The housing of a two-jaw gripper guides both jaws and holds the closing spring and rod bearing; heights count from the finger faces. Each jaw is 12 mm wide and 16.3 mm high, with three ribs a side (17.5 mm over them, 2.3 mm roots, 15° flanks, centred at 7.8, 11.1 and 14.4 mm); its outer end moves from 31.2 to 37.2 mm off centre, and it may be pulled down with 1,100 N. On the axis an 8 mm rod runs in an 8 × 10 × 12 mm bush and an 8 × 1.5 O-ring, the piston's hub must stop at 34.35 mm, the spring (20.5 mm outside, 15.7 mm inside, 35 mm long) reaches up to 54.3 mm, a cover sits on top at 40 mm, and M4 screws with 7 mm heads pass upward on 42 × 27 mm; 400 are needed a year, within 85 × 42 mm. The cover's tongue, 32.8 mm long, reaches down to 35 mm onto a 0.5 mm gasket, and four M3 screws on 21.4 × 29.4 mm hold it. The rod's wedge head, 9.5 mm wide, rises to 17.4 mm; each jaw carries a 5.8 mm wide flag up to 17.6 mm, read from above by an 8 mm switch 29 mm off centre; and a 19.2 × 27.5 × 1.5 mm plate closes the underside from 0.7 mm up.

Steel ribs slide here under load, so I take 7075 and hard-anodise it. It is milled from six sides and the guide is broached right through.

The guide section is 76 mm long, so an open jaw still ends 0.8 mm inside it. The grooves follow the ribs with 0.03 mm of play on each flank, of which the anodising takes 0.012 mm; all ribs then share the 1,100 N. Above 24.6 mm the body narrows to 52 × 36 mm.

The spring stands on a floor at 54.3 − 35 = 19.3 mm. A 15 mm boss inside it centres the spring, holds the bush and ends at 34.35 mm as the piston's stop. Below the bush, a 10.6 mm groove squeezes the O-ring by about 12 percent.

The screw heads sit in 7.4 mm wells. These leave only 0.9 mm to the guide grooves and 0.8 mm to the outer face; at the front left well the label's 0.3 mm recess cuts that to 0.5 mm.

The model, in CadQuery:

```python
"""Housing."""

import cadquery as cq
from math import radians, tan


class Bore:
    """A drilled hole: its full-diameter depth, its thread, and the diameter of the chamfer at its mouth."""

    def __init__(self, d, depth, tap=0, tap_depth=0, mouth=0, flat=False):
        self.d = d
        self.depth = depth
        self.tap = tap
        self.tap_depth = tap_depth
        self.mouth = mouth
        self.flat = flat


def four(x, y):
    return [(x, y), (-x, y), (-x, -y), (x, -y)]


EDGE = 0.3
DRILL_POINT = 118
BODY_L, BODY_W, GUIDE_L = 52, 36, 76
BOTTOM_Z, SHOULDER_Z, HOUSING_TOP = 1, 24.6, 40
BEVEL, END_BEVEL_L = 3, 6.3
STEP_L = 33
TONGUE_H = 5
GASKET_GAP = 0.4
STEP_Z = HOUSING_TOP - TONGUE_H - GASKET_GAP
LABEL_AT, LABEL_L, LABEL_H, LABEL_DEPTH = (-18.8, 10.1), 24.8, 9.6, 0.3
JAW_W = 12
CHANNEL_W, CHANNEL_OVER_GROOVES, CEILING_Z = 12.2, 17.8, 16.6
RIB_PITCH, RIB_FLANK, RIB_ROOT, FLANK_PLAY = 3.3, 15, 2.3, 0.03  # the anodising takes 0.012 of the play
RIB_ZS = [11.1 + k * RIB_PITCH for k in (-1, 0, 1)]
CAM_WAY_W, CAM_WAY_Z = 6.6, 17.8
WEDGE_ROOM_L, WEDGE_ROOM_W, WEDGE_ROOM_R, WEDGE_ROOM_Z = 30, 10.5, 3.2, CAM_WAY_Z
BORE_L = 30
BORE_W = 26
FLOOR_Z = 19.3
ROD_WAY_D = 8.2
BOSS_D = 15
ROD_GROOVE_D = 10.6
ROD_GROOVE_W = 2
ROD_GROOVE_Z = 20
BUSH_SEAT = Bore(10, 12.3, mouth=10.6, flat=True)
JAW_STROKE = 6
WEDGE_ANGLE = 40
WEDGE_RATIO = tan(radians(WEDGE_ANGLE))
PISTON_STROKE = JAW_STROKE / WEDGE_RATIO
COVER_SCREWS = four(10.7, 14.7)
COVER_SCREW_TAP = Bore(2.5, 7.4, 3, 6.5, 3.3)
PISTON_Z = 43
HUB_H = 1.5
BOSS_Z = PISTON_Z - HUB_H - PISTON_STROKE
JAW_H = 16.3
FLAG_T = 1.3
PLATE_L, PLATE_W, PLATE_R, PLATE_T, PLATE_Z, PLATE_GAP = 19.2, 27.5, 3, 1.5, 0.7, 0.4
PLATE_SCREWS = four(6.5, 10.2)
PLATE_TAP = Bore(1.6, 5.1, 2, 4.4)
MOUNT_X, MOUNT_Y, MOUNT_SEAT_Z = 21, 13.5, 27.3
MOUNTS = four(MOUNT_X, MOUNT_Y)
SLEEVES = MOUNTS[::2]
MOUNT_WELL = Bore(7.4, MOUNT_SEAT_Z - BOTTOM_Z, flat=True)
MOUNT_TAP = Bore(4.2, HOUSING_TOP - MOUNT_SEAT_Z, 5, 9)
SLEEVE_SEAT = Bore(8, 2.5, mouth=8.3, flat=True)
CROSS_HOLES = [(-MOUNT_X, 22), (MOUNT_X, 22)]
CROSS_WELL = Bore(7.3, 14, mouth=7.8, flat=True)
CROSS_HOLE = Bore(4.5, BODY_W - CROSS_WELL.depth)  # ISO 273 medium clearance for M4
DUST_COVER_HOLES = [(-11, 16.6), (11, 16.6)]
DUST_COVER_TAP = Bore(2.05, 6, 2.5, 5, 3)
PORTS = [(-15.5, 29.8), (15.5, 29.8)]
PORT = Bore(4.2, 8.3, 5, 6, 5.7)  # M5 air port
PURGE_AT = (0, 7.9)
PURGE_PORT, PURGE_WAY = Bore(4.2, 7.8, 5, 6.5, 5.7), Bore(2, 12.5)
CROSS_WAY_AT = (13.6, 21.6)
CROSS_WAY = Bore(2.5, 14, 3, 4.5, 3.7)
DRAIN_AT, DRAIN = (11.5, 20.4), Bore(2.5, 11, 3, 4.5, 3.7)
RISERS = [(-14.7, -10.7), (14.7, -10.7)]
HOUSING_RISERS = [Bore(1.6, STEP_Z - PORTS[0][1], flat=True), Bore(2.5, STEP_Z - CROSS_WAY_AT[1] + 1, flat=True)]
SLOT_X, SLOT_D, SLOT_SINK, SLOT_MOUTH, SLOT_END_Z = 2.5, 4.1, 1.9, 3.2, 12.3
SLOTS = four(SLOT_X, BODY_W / 2 - SLOT_SINK)  # a pair in the front face and a pair in the rear
SENSOR_X = 29
FLUTE_D = 11.6
SENSOR_GAP = 0.8  # a ledge stops the switch this far above the flag
SENSOR_HOLE = Bore(8.2, SHOULDER_Z - JAW_H - FLAG_T - SENSOR_GAP, flat=True)
SENSOR_WINDOW = Bore(7, SHOULDER_Z - CEILING_Z, flat=True)
RECESS_X, RECESS_W, RECESS_TOP, RECESS_R = 25.2, 25.8, 36.6, 2.6
BRACKET_SCREW_Y = 7
BRACKET_SCREW_H = 6.2
BRACKET_TAP = Bore(2.5, 8.9, 3, 8.1, 3.3)
UP, DOWN, LEFT, RIGHT, REARWARD, FORWARD = (0, 0, 1), (0, 0, -1), (-1, 0, 0), (1, 0, 0), (0, 1, 0), (0, -1, 0)


def at_z(z, spots):
    return [(x, y, z) for x, y in spots]


def at_y(y, spots):
    return [(x, y, z) for x, z in spots]


def at_x(x, spots):
    return [(x, y, z) for y, z in spots]


def drill(part, hole, mouths, along):
    """Cuts the hole at each mouth; a thread is plain, at its major diameter."""
    r, top = hole.d / 2, (hole.tap or hole.d) / 2
    profile = [(0, 0), (hole.mouth / 2, 0), (top, hole.mouth / 2 - top)] if hole.mouth else [(0, 0), (top, 0)]
    if 0 < hole.tap_depth < hole.depth:
        profile += [(top, hole.tap_depth), (r, hole.tap_depth), (r, hole.depth)]
    else:
        profile += [(top, hole.depth)]
    profile += [(0, hole.depth + (0 if hole.flat else r / tan(radians(DRILL_POINT / 2))))]
    tool = cq.Workplane("XZ").polyline(profile).close().revolve(360, (0, 0), (0, 1)).val()
    for mouth in mouths:
        part = part.cut(tool.moved(cq.Plane(origin=mouth, normal=along).location))
    return part


def mirrored(half):
    """Closes an outline that is symmetric about its second axis."""
    return half + [(-u, v) for u, v in reversed(half)]


def guide_outline():
    x, y = GUIDE_L / 2, BODY_W / 2
    return mirrored([(x - END_BEVEL_L, -y), (x, BEVEL - y), (x, y - BEVEL), (x - END_BEVEL_L, y)])


def body_outline():
    x, y = BODY_L / 2, BODY_W / 2
    return mirrored([(x - EDGE, -y), (x, EDGE - y), (x, y - EDGE), (x - EDGE, y)])


def rib_half(y):
    """Half a jaw rib's thickness at y."""
    return RIB_ROOT / 2 - (y - JAW_W / 2) * tan(radians(RIB_FLANK))


def teeth(root, tip, play=0):
    """One side of the guide as (y, z) points, from below."""
    return [(y, z + side * (rib_half(y) + play))
            for z in RIB_ZS for y, side in ((root, -1), (tip, -1), (tip, 1), (root, 1))]


def channel_section():
    wall, cam_wall = CHANNEL_W / 2, CAM_WAY_W / 2
    return mirrored([(wall, BOTTOM_Z), *teeth(wall, CHANNEL_OVER_GROOVES / 2, FLANK_PLAY), (wall, CEILING_Z),
                     (cam_wall, CEILING_Z), (cam_wall, CAM_WAY_Z)])


def sensor_slots(part, low, high):
    """Four C-slots from the top down to low, with chamfered mouths."""
    part = drill(part, Bore(SLOT_D, high - low), at_z(high, SLOTS), DOWN)
    length, wide = high - low, SLOT_MOUTH + 2 * EDGE
    for side in (1, -1):
        for x in (-SLOT_X, SLOT_X):
            face = cq.Plane("XZ", origin=(x, side * BODY_W / 2, (low + high) / 2)) if False else None
            origin = (x, side * BODY_W / 2, (low + high) / 2)
            neck = (
                cq.Workplane("XZ", origin=origin)
                .slot2D(length + SLOT_MOUTH, SLOT_MOUTH, 90)
                .extrude(side * SLOT_SINK)
            )
            mouth = (
                cq.Workplane("XZ", origin=origin)
                .slot2D(length + wide, wide, 90)
                .workplane(offset=side * EDGE)
                .slot2D(length + SLOT_MOUTH, SLOT_MOUTH, 90)
                .loft()
            )
            part = part.cut(neck).cut(mouth)
    return part


front = -BODY_W / 2
housing = (
    cq.Workplane("XY", origin=(0, 0, BOTTOM_Z))
    .polyline(guide_outline()).close()
    .extrude(SHOULDER_Z - BOTTOM_Z)
)
body = (
    cq.Workplane("XY", origin=(0, 0, SHOULDER_Z))
    .polyline(body_outline()).close()
    .extrude(HOUSING_TOP - SHOULDER_Z)
)
housing = housing.union(body).faces(">Z").edges().chamfer(EDGE)
bevel = [(front, BOTTOM_Z), (front + BEVEL, BOTTOM_Z), (front, BOTTOM_Z + BEVEL)]
channel = (
    cq.Workplane("YZ")
    .polyline(bevel).close()
    .polyline([(-y, z) for y, z in bevel]).close()
    .polyline(channel_section()).close()
    .extrude(GUIDE_L / 2, both=True)
)
housing = housing.cut(channel).faces("<X or >X").edges().chamfer(EDGE)
wedge_room = (
    cq.Workplane("XY")
    .rect(WEDGE_ROOM_L, WEDGE_ROOM_W)
    .extrude(WEDGE_ROOM_Z)
    .edges("|Z").fillet(WEDGE_ROOM_R)
)
plate_room = (
    cq.Workplane("XY")
    .rect(PLATE_L + 2 * PLATE_GAP, PLATE_W + 2 * PLATE_GAP)
    .extrude(PLATE_Z + PLATE_T)
    .edges("|Z").fillet(PLATE_R + PLATE_GAP)
)
housing = housing.cut(wedge_room).cut(plate_room)
housing = drill(housing, PLATE_TAP, at_z(PLATE_Z + PLATE_T, PLATE_SCREWS), UP)

# Step for the cover, spring chamber, and the boss with the rod's bush and seal
step = cq.Workplane("XY", origin=(0, 0, STEP_Z)).rect(STEP_L, BODY_W).extrude(HOUSING_TOP - STEP_Z)
chamber = cq.Workplane("XY", origin=(0, 0, FLOOR_Z)).slot2D(BORE_L, BORE_W).extrude(STEP_Z - FLOOR_Z)
boss = cq.Workplane("XY", origin=(0, 0, FLOOR_Z)).circle(BOSS_D / 2).extrude(BOSS_Z - FLOOR_Z)
housing = housing.cut(step).cut(chamber).union(boss)
housing = drill(housing, Bore(ROD_WAY_D, BOSS_Z - WEDGE_ROOM_Z, mouth=ROD_WAY_D + 2 * EDGE), [(0, 0, WEDGE_ROOM_Z)], UP)
housing = drill(housing, BUSH_SEAT, [(0, 0, BOSS_Z)], DOWN)
housing = housing.cut(cq.Workplane("XY", origin=(0, 0, ROD_GROOVE_Z)).cylinder(ROD_GROOVE_W, ROD_GROOVE_D / 2))
housing = drill(housing, COVER_SCREW_TAP, at_z(STEP_Z, COVER_SCREWS), DOWN)

# Mounting from the base and from the side
housing = drill(housing, MOUNT_WELL, at_z(BOTTOM_Z, MOUNTS), UP)
housing = drill(housing, MOUNT_TAP, at_z(HOUSING_TOP, MOUNTS), DOWN)
housing = drill(housing, SLEEVE_SEAT, at_z(HOUSING_TOP, SLEEVES), DOWN)
housing = drill(housing, CROSS_WELL, at_y(front, CROSS_HOLES), REARWARD)
housing = drill(housing, CROSS_HOLE, at_y(-front, CROSS_HOLES), FORWARD)

# Air ways
housing = drill(housing, PORT, at_y(front, PORTS), REARWARD)
housing = drill(housing, CROSS_WAY, at_y(front, [CROSS_WAY_AT]), REARWARD)
housing = drill(housing, PURGE_PORT, at_y(front, [PURGE_AT]), REARWARD)
housing = drill(housing, PURGE_WAY, at_y(front, [PURGE_AT]), REARWARD)
housing = drill(housing, DRAIN, at_y(-front, [DRAIN_AT]), FORWARD)
for riser, spot in zip(HOUSING_RISERS, RISERS):
    housing = drill(housing, riser, at_z(STEP_Z, [spot]), DOWN)

# Places for sensors, dust covers and the label
housing = sensor_slots(housing, SLOT_END_Z, STEP_Z)
for side, inward in ((1, LEFT), (-1, RIGHT)):
    recess = (
        cq.Workplane("YZ", origin=(side * RECESS_X, 0, (SHOULDER_Z + RECESS_TOP) / 2))
        .rect(RECESS_W, RECESS_TOP - SHOULDER_Z)
        .extrude(side * (BODY_L / 2 - RECESS_X))
        .edges("|X").fillet(RECESS_R)
    )
    housing = housing.cut(recess)
    housing = drill(housing, Bore(FLUTE_D, HOUSING_TOP - SHOULDER_Z, flat=True), [(side * SENSOR_X, 0, HOUSING_TOP)], DOWN)
    for hole in (SENSOR_HOLE, SENSOR_WINDOW):
        housing = drill(housing, hole, [(side * SENSOR_X, 0, SHOULDER_Z)], DOWN)
    bracket_screws = [(y, SHOULDER_Z + BRACKET_SCREW_H) for y in (-BRACKET_SCREW_Y, BRACKET_SCREW_Y)]
    housing = drill(housing, BRACKET_TAP, at_x(side * RECESS_X, bracket_screws), inward)
    housing = drill(housing, DUST_COVER_TAP, at_x(side * GUIDE_L / 2, DUST_COVER_HOLES), inward)
label = (
    cq.Workplane("XZ", origin=(0, front, 0))
    .center(*LABEL_AT)
    .slot2D(LABEL_L, LABEL_H)
    .extrude(-LABEL_DEPTH)
)
housing = housing.cut(label)

result = housing
```
